This is the pipette's lower end: it holds the disposable tip and houses the piston and its seal. 20,000 a year. Heights are from its lower end.

- Tip: 4.75 mm at the end, widening 0.07 per mm for 10 mm; pushed on with up to 50 N.
- Body: flat face at 97, with an M18 x 1 internal thread 10 mm deep above it. Users unscrew the part with a spanner.
- Piston: 4 mm, its end moving from 84.5 down to 72.5.
- Seal: a 3.8 x 1.5 O-ring. A sprung bush presses on it from above with a 6.0 mm nose at 87.8. The bush is 8.1 mm wide from 88.6 to 93.5, then 10 mm.
- Ejector collar outside: bore 5.8 at 9, growing to 6.9 at 69; then 10.2 mm of room to 76 and 13.3 mm to 89.

Air must pass only through the lower end. Steam at 121 °C, grease, ethanol.

One piece holds the piston's seal and forms the tip's seat, so there is no joint between them. PVDF withstands steam and ethanol and slides well.

The nose lies whole in one mould half, so no parting line crosses the taper. Two polished cores meet in the air passage, 34 mm from the end, where it is 2 mm wide. At the end the wall's section is about 10 mm², so 50 N gives 5 MPa.

The cylinder narrows from 4.6 mm under the seal to 4.3 mm at its floor, which leaves 0.3 to 0.15 mm all round the piston. Its floor is at 71.5, 1 mm below the lowest piston position. It ends above the slim shaft, which keeps a wall round it.

The O-ring sits in a counterbore 6.6 mm wide and 1.7 mm deep. That squeezes it 13% and leaves it 80% full. The mouth is chamfered, and the chamber above guides the bush before it widens.

A 21 mm flange seats against the body's face, and a 9 mm long thread stands above it. The 10 mm hexagon fits inside the ejector collar.

CAD program (CadQuery, mm):

```python
"""Tip cone. Its nose has the standard taper for 200 µL tips; its bore is the cylinder, which ends above the slim shaft."""

import math

import cadquery as cq

DRAFT = 0.5
TIP_L = 52
NOSE_D, TAPER, TAPER_L, SEATED = 4.75, 0.07, 10, 7
MOUTH_Z = 132
FOOT_H = 10
CONE_THREAD = 18
CONE_THREAD_L = 9
CONE_FLANGE_R = 10.5
CONE_FLANGE_T = 2.5
CONE_HEX = 10
CONE_HEX_H = -2
CONE_HEX_L = 7
SHAFT_R, SHAFT_H, PASSAGE_R, PASSAGE_WAIST, CYLINDER_R, CYLINDER_L, CHAMBER_R = 3.3, -17.5, 1, 34, 2.15, 16.5, 4.1
SEAL_H = 1
SEAL_GLAND_R = 3.3
SEAL_GROOVE = 1.7
CONE_H = TIP_L - SEATED - MOUTH_Z
CONE_FLANGE = FOOT_H - CONE_H

seat, top, under = SEAL_H - CONE_H, CONE_FLANGE + CONE_THREAD_L, CONE_FLANGE - CONE_FLANGE_T
nose_r, thread_r, hex_r, hex_top, floor = NOSE_D / 2, CONE_THREAD / 2, CONE_HEX / 2, CONE_HEX_H - CONE_H, seat - CYLINDER_L
nose = [(nose_r - 0.15, 0), (nose_r + 0.01, 0.3), (nose_r + TAPER * TAPER_L / 2, TAPER_L)]
shaft = [(SHAFT_R, SHAFT_H - CONE_H), (hex_r - 0.3, hex_top - CONE_HEX_L - 1), (hex_r - 0.1, hex_top), (hex_r + 1, hex_top), (hex_r + 1.3, seat + 1.5)]
spigot = [(thread_r, under), (CONE_FLANGE_R, under), (CONE_FLANGE_R, CONE_FLANGE), (thread_r, CONE_FLANGE), (thread_r, top - 0.7), (thread_r - 0.7, top)]
chamber = [(thread_r - 2, top), (thread_r - 2.1, CONE_FLANGE - 1), (CHAMBER_R + 0.1, seat + 2.5), (CHAMBER_R, seat)]
gland = [(SEAL_GLAND_R + 0.15, seat), (SEAL_GLAND_R, seat - 0.3), (SEAL_GLAND_R, seat - SEAL_GROOVE), (CYLINDER_R + 0.15, seat - SEAL_GROOVE)]
passage = [(CYLINDER_R, floor), (PASSAGE_R + 0.35, floor - 2), (PASSAGE_R, PASSAGE_WAIST), (PASSAGE_R + 0.3, 0)]

hexagon = (
    cq.Workplane(cq.Plane(origin=(0, 0, hex_top), xDir=(1, 0, 0), normal=(0, 0, -1)))
    .polygon(6, CONE_HEX / math.cos(math.pi / 6))
    .extrude(CONE_HEX_L, taper=DRAFT)
    .faces(">Z")
    .workplane()
    .hole(2 * CHAMBER_R)
)

result = (
    cq.Workplane("XZ")
    .polyline(nose + shaft + spigot + chamber + gland + passage)
    .close()
    .revolve(360, (0, 0), (0, 1))
    .union(hexagon)
)
```
